Carry a spindle motor above a moving carriage. Datum: the motor's axis and the carriage's top face; x right, y rear.

The motor weighs 2 kg, is 69 mm across and stands upright on a face 35 mm above the datum. It has a 25 mm pilot and M4 threads at ±17.7, ±17.7. Under it hangs a 39 mm pulley with its belt, 45 mm over all, which leaves toward the front; the pulley's hub ends at 24.5 mm. The carriage has M4 threads at x ±33.5, y ±23.5. To change the belt, these screws are loosened with the motor in place.

A cable chain's last link is clamped up against the mount, with its top at 29 mm; two M3 screws at x -31.5 and -23.5, y 35, hold that clamp. A suppressor on an M4 stud, an M4 earth screw and the motor's leads need room behind the motor. A neighbouring box stands at x = -43.5.

Yearly: 60.

The shape is a small bridge: a 6 mm plate on two legs, milled in one piece from 6061 so that the motor stands square to the carriage without shims.

The legs are 11.5 mm thick and 54 mm apart inside, which leaves 4.5 mm beside the belt. The front between them is open for it. The whole mount is 77 mm wide, 5 mm clear of the box.

Long M4 screws pass down through the legs. They lie 41 mm from the axis, outside the motor's barrel, so a key reaches them with the motor in place.

The plate runs back to y = 56. Behind the motor it has the M4 threads for suppressor and earth, two 8 mm holes for leads, and the clamp's M3 threads. Its underside, at 29 mm, is the face that the chain link is held against.

Legs and outline are cut from below; the pilot and the counterbores from above.

The part in CadQuery (millimetres):

```python
"""Motor mount. x and y count from the motor's axis, heights from the machine's table: the carriage's top face is at z = 132."""

import cadquery as cq

SIDES = (-1, 1)
CORNERS = [(a, b) for a in SIDES for b in SIDES]
CLEARANCE = {2: 2.4, 3: 3.4, 4: 4.5, 5: 5.5, 6: 6.6, 8: 9}
COUNTERBORE = {3: 6, 4: 7.5, 5: 9.5, 6: 10.5, 8: 14}
LEAD_IN = 0.4
CLAMP_X = -27.5
CLAMP_SCREWS = [(-4, 56), (4, 56)]  # x from CLAMP_X; y, like SPINDLE_Y and MOTOR_Y, from a plane 21 in front of the motor's axis
CARRIAGE_Z = (25, 132)  # the carriage's underside and its top face
SPINDLE_Y, BELT_CENTRES = -87.5, 108.5
MOTOR_Y = SPINDLE_Y + BELT_CENTRES
MOTOR_D = 68
MOTOR_PILOT = 25
MOTOR_SCREWS = [(17.7 * a, 17.7 * b) for a, b in CORNERS]
MOUNT_W, MOUNT_TOP_Z, MOUNT_T, MOUNT_LEG, MOUNT_SCREWS = 77, 167, 6, (11.5, 58), [(33.5 * a, 23.5 * b) for a, b in CORNERS]
MOUNT_WIRE_D, MOUNT_WIRE_HOLES = 8, [(15, 46), (31, 46)]
MOUNT_EARTH_AT = (-20, 46)
SUPPRESSOR_AT = (-2, 46)


half, under, rear = MOUNT_W / 2, MOUNT_TOP_Z - MOUNT_T, 56
front = -MOUNT_LEG[1] / 2

mount = (
    cq.Workplane("XY", origin=(0, 0, under))
    .moveTo(half, front)
    .lineTo(half, rear)
    .lineTo(-half, rear)
    .lineTo(-half, front)
    .threePointArc((0, -MOTOR_D / 2 - 2), (half, front))
    .close()
    .extrude(MOUNT_T)
    .edges("|Z")
    .fillet(5)
)

for s in SIDES:
    leg = (
        cq.Workplane("XY", origin=(s * (half - MOUNT_LEG[0] / 2), 0, CARRIAGE_Z[1]))
        .box(*MOUNT_LEG, under - CARRIAGE_Z[1], centered=(True, True, False))
        .edges("|Z")
        .fillet(5)
    )
    mount = mount.union(leg)

mount = (
    mount.faces(">Z")
    .workplane(origin=(0, 0, MOUNT_TOP_Z))
    .cskHole(MOTOR_PILOT, MOTOR_PILOT + 2 * LEAD_IN, 90)
    .pushPoints(MOTOR_SCREWS)
    .hole(CLEARANCE[4])
    .pushPoints(MOUNT_SCREWS)
    .cboreHole(CLEARANCE[4], COUNTERBORE[4], 4.5)
    .pushPoints(MOUNT_WIRE_HOLES)
    .hole(MOUNT_WIRE_D)
    .pushPoints([(CLAMP_X + x, y - MOTOR_Y) for x, y in CLAMP_SCREWS])
    .hole(3)  # M3
    .pushPoints([MOUNT_EARTH_AT, SUPPRESSOR_AT])
    .hole(4)  # M4
)

result = mount
```
